A toy car from a building kit carries its motor unit on a short rod that floats in the window of a side frame. This part stands against the frame's outside and holds that rod in place.

- Three pegs enter its inner face, square to it. From the lowest as datum they sit at 0, 20 and 40 mm up. The outer two go to the frame, the middle one to the short rod.
- Each peg reaches 8 mm in. It is 8.12 mm at its root, tapers 0.8 degrees a side, and has a flange 8.5 mm across of which 0.5 mm must sink into this part.
- The kit's grid is 10 mm, and children reuse the part in other models, pegged from either side.
- Worst load: take 20 N along the car at the middle peg, when a plug is pulled out of the motor unit.
- Indoor use by children; 20,000 a year.

The part is a beam on two pegs 40 mm apart, loaded in the middle. I make it a rod of five through holes at 10 mm pitch, 50 mm long and 10 x 10 mm in section, so that it fits anywhere on the grid. It is moulded in ABS, which is stiff and holds its size.

Each hole narrows from both faces to a 7.97 mm waist, so a peg grips the same from either side. Mouths of 8.7 mm, 0.5 mm deep, take half the flange.

Beside a hole about 1 mm of wall is left on each side. The 20 N give 200 Nmm there, or about 3 MPa.

Solid corners between the holes would sink as they cool. Three-cornered pockets, 4 mm deep from each face, leave a 2 mm web. A round core-out in each end goes down to the end hole's own wall, about 1.1 mm thick.

The part in build123d (millimetres):

```python
"""Upright. X points up it and the origin is its middle: the pegs enter the face at z = -5, the lowest at x = -20."""

from functools import cache
from math import radians, tan
from build123d import *

DRAFT, ROUND_DRAFT = 0.5, 0.8  # flat walls; cores and posts
SLOPE, ROUND_SLOPE = tan(radians(DRAFT)), tan(radians(ROUND_DRAFT))
LEAD_IN = 0.4
GRID = 10
MOUTH_D = 8.7
MOUTH_DEPTH = 0.5
SOCKET_DEPTH = 8.2
HOLE_WAIST = 7.97  # where the draft ends; the moulds of holes, pegs and studs must be tuned to 0.01
POCKET_W, POCKET_BASE, POCKET_TIP = 3.6, 4, 1.9  # three-cornered core-outs between the holes
POCKET_DEEP = 4
FALSE_D, FALSE_DEPTH, FALSE_TUBE_D = 8, 1.8, 10.2
CROSS_HOLES = 5


def turned(*profile):
    """A round body about Z, from (radius, z) corners."""
    with BuildPart() as body:
        with BuildSketch(Plane.XZ):
            Polygon(*profile, align=None)
        revolve(axis=Axis.Z)
    return body.part


def post(d, z0, z1, at=(0, 0)):
    """A round post, or the core of a hole, that narrows by the draft from z0 to z1."""
    return Pos(*at) * turned((0, z0), (d / 2, z0), (d / 2 - abs(z1 - z0) * ROUND_SLOPE, z1), (0, z1))


def block(x0, x1, y0, y1, z0, z1, radius=0):
    """A pad, rib or pocket that narrows by the draft from z0 to z1."""
    sides = abs(x1 - x0), abs(y1 - y0)
    with BuildPart() as body:
        with BuildSketch():
            RectangleRounded(*sides, radius) if radius else Rectangle(*sides)
        extrude(amount=abs(z1 - z0), taper=DRAFT)
    return Pos((x0 + x1) / 2, (y0 + y1) / 2, z0) * Rot(X=0 if z1 > z0 else 180) * body.part


def socket(depth=SOCKET_DEPTH):
    """The kit's peg hole, down from z = 0, with its stepped mouth; a blind one goes on past the waist."""
    waist, entry = GRID / 2, MOUTH_DEPTH + LEAD_IN
    step = [(MOUTH_D / 2, 0), (MOUTH_D / 2 - 0.02, -MOUTH_DEPTH), (HOLE_WAIST / 2 + (waist - entry) * ROUND_SLOPE, -entry), (HOLE_WAIST / 2, -waist)]
    end = [(HOLE_WAIST / 2 - (depth - waist) * SLOPE, -depth)] if depth > waist else []
    return turned((0, 0), *step, *end, (0, -depth))


def peg_hole():
    """The kit's through hole, with a mouth at each end."""
    half = socket(GRID / 2).moved(Pos(Z=GRID / 2))
    return half + half.mirror(Plane.XY)


def bar(length, width):
    """The blank of a rod or frame, drafted both ways from its parting line."""
    return block(-length / 2, length / 2, -width / 2, width / 2, 0, GRID / 2) + block(-length / 2, length / 2, -width / 2, width / 2, 0, -GRID / 2)


@cache
def pockets(depth):
    """The four core-outs between two holes that follow each other along X."""
    with BuildPart() as cores:
        with BuildSketch(Plane.XY.offset(GRID / 2)):
            Polygon((-POCKET_W / 2, POCKET_BASE), (0, POCKET_TIP), (POCKET_W / 2, POCKET_BASE), align=None)
        with BuildSketch(Plane.XY.offset(GRID / 2 - depth)):
            less = 2 * depth * SLOPE
            Polygon((-POCKET_W / 2 + 2.2 * less, POCKET_BASE - less), (0, POCKET_TIP + 1.5 * less), (POCKET_W / 2 - 2.2 * less, POCKET_BASE - less), align=None)
        loft(ruled=True)
        mirror(about=Plane.XZ)
        mirror(about=Plane.XY)
    return cores.part


def end_face(x, y=0):
    """The plane of a rod's or frame's end, looking out of it."""
    return Plane((x, y, 0), x_dir=(0, 1, 0), z_dir=(x, 0, 0))


def false_hole():
    """A round core-out, down from z = 0, whose floor is the tube of a peg hole that runs along Y beneath it."""
    with BuildPart() as core:
        add(post(FALSE_D, 0, -FALSE_DEPTH))
        with Locations((0, 0, -GRID / 2)):
            Cylinder(FALSE_TUBE_D / 2, GRID, rotation=(90, 0, 0), mode=Mode.SUBTRACT)
    return core.part


def rod(holes):
    with BuildPart() as part:
        add(bar(holes * GRID, GRID))
        with GridLocations(GRID, 0, holes, 1):
            add(peg_hole(), mode=Mode.SUBTRACT)
        with GridLocations(GRID, 0, holes - 1, 1):
            add(pockets(POCKET_DEEP), mode=Mode.SUBTRACT)
    return part.part


with BuildPart() as part:
    add(rod(CROSS_HOLES))
    with Locations(end_face(-CROSS_HOLES * GRID / 2), end_face(CROSS_HOLES * GRID / 2)):
        add(false_hole(), mode=Mode.SUBTRACT)

result = part.part
```
